- Encloses the 750 V fuse and filter board under a drone's hub. It must keep out water and be earthed through its mounting.
- Datum: centre of the mounting face; depth runs down from it.
- Hangs from four M4 screws at (±20.5, ±48.5), which enter 6.5 mm. Spacers on them hold the mounting face 10 mm below the hub.
- Board: 42 x 86 mm, corners R8.5, on two 10 mm posts at (-6, ±39), which are threaded right through and whose pressed ends need 4.2 mm holes. Its terminals reach 26 mm deep, and leads bend in beyond them.
- Leads enter 40 mm deep through grommets for 12 mm holes: one at the +y end, and one on each x side at y = -8.
- Room: x ±28, y from -54 to 55.5, 56 mm deep with a flat lid and its screw heads.
- Carries only its own weight and landing shocks. 60 a year.

A folded box has open corners to seal, and little metal for threads. At 60 a year I can mill this one from solid 6061, which gives a continuous flat rim and a sound earth path.

Outside it is 52 x 105 x 50 mm. That leaves 2 mm on each side for the grommets' flanges, and 6 mm below for gasket, lid and heads.

The room is 46 x 89 mm and 47 mm deep. Its long walls are 3 mm. The end walls are 8 mm, because they hold all the threads: M4, 9 mm deep, from the mounting face, and M3 for the lid from the rim, at the same four places. Neither set breaks into the sealed room. Corners of R10 let a stout cutter reach the floor, and still clear the board.

The three 12 mm lead holes leave 4 mm of wall above the rim. The board's posts press into holes through the 3 mm back. A tight fit alone doesn't keep water out: their threads are open to the outside, and water can creep in past the board's screws. So both posts' outer ends are filled with neutral-cure silicone, which also covers the joint round them, before the box is hung. The 10 mm gap above leaves room for it. It is kept off the spacers' seats, so that the box still hangs level and earthed.

The part in CadQuery (millimetres):

```python
"""Inlet box, drawn upside down: the mounting face is on z = 0, and z is the depth."""

import cadquery as cq


def corners(x, y):
    return [(x, y), (-x, y), (-x, -y), (x, -y)]


PITCH = {3: 0.5, 4: 0.7, 5: 0.8, 6: 1, 8: 1.25}
CLINCH_SEAT = {3: 4.2, 4: 5.4, 5: 6.4}
ANCHOR_WINDOW_Z = -50
BOX_DROP = 10
INLET_BOX = (52, 105, 50)
INLET_ROOM = (46, 89)
INLET_ROOM_R = 10
INLET_BACK = 3
INLET_R = 3
INLET_BOX_SCREWS, INLET_THREAD, INLET_SIDE_Y, INLET_LEAD_Z = corners(20.5, 48.5), 9, -8, -ANCHOR_WINDOW_Z - BOX_DROP
INLET_SCREWS = [(-6, 39), (-6, -39)]
GROMMET_SEAT = 12
UP, DOWN = (0, 0, 1), (0, 0, -1)


def level(z, way=UP):
    """A level workplane whose normal points out of the face."""
    return cq.Workplane(cq.Plane(origin=(0, 0, z), xDir=(1, 0, 0), normal=way))


def bore(body, face, points, diameter, depth):
    return body.copyWorkplane(face).pushPoints(points).hole(diameter, depth)


def tap(body, face, points, size, depth):
    """A blind thread, drilled two pitches deeper."""
    body = bore(body, face, points, size - PITCH[size], depth + 2 * PITCH[size])
    return bore(body, face, points, size, depth)


INLET_WAYS = [((0, INLET_BOX[1] / 2), (0, 1, 0))] + [((s * INLET_BOX[0] / 2, INLET_SIDE_Y), (s, 0, 0)) for s in (1, -1)]
INLET_ENTRIES = [cq.Plane(origin=(*point, INLET_LEAD_Z), normal=way) for point, way in INLET_WAYS]

width, length, height = INLET_BOX
room = (
    level(INLET_BACK)
    .box(*INLET_ROOM, height, centered=(True, True, False))
    .edges("|Z")
    .fillet(INLET_ROOM_R)
)
part = (
    cq.Workplane("XY")
    .box(width, length, height, centered=(True, True, False))
    .edges("|Z")
    .fillet(INLET_R)
    .cut(room)
)
for entry in INLET_ENTRIES:
    part = bore(part, cq.Workplane(entry), [(0, 0)], GROMMET_SEAT, INLET_ROOM_R)
part = bore(part, level(INLET_BACK), INLET_SCREWS, CLINCH_SEAT[3], INLET_BACK)  # silicone seals the posts' outer ends
part = tap(part, level(0, DOWN), INLET_BOX_SCREWS, 4, INLET_THREAD)
part = tap(part, level(height), INLET_BOX_SCREWS, 3, INLET_THREAD)

result = part
```
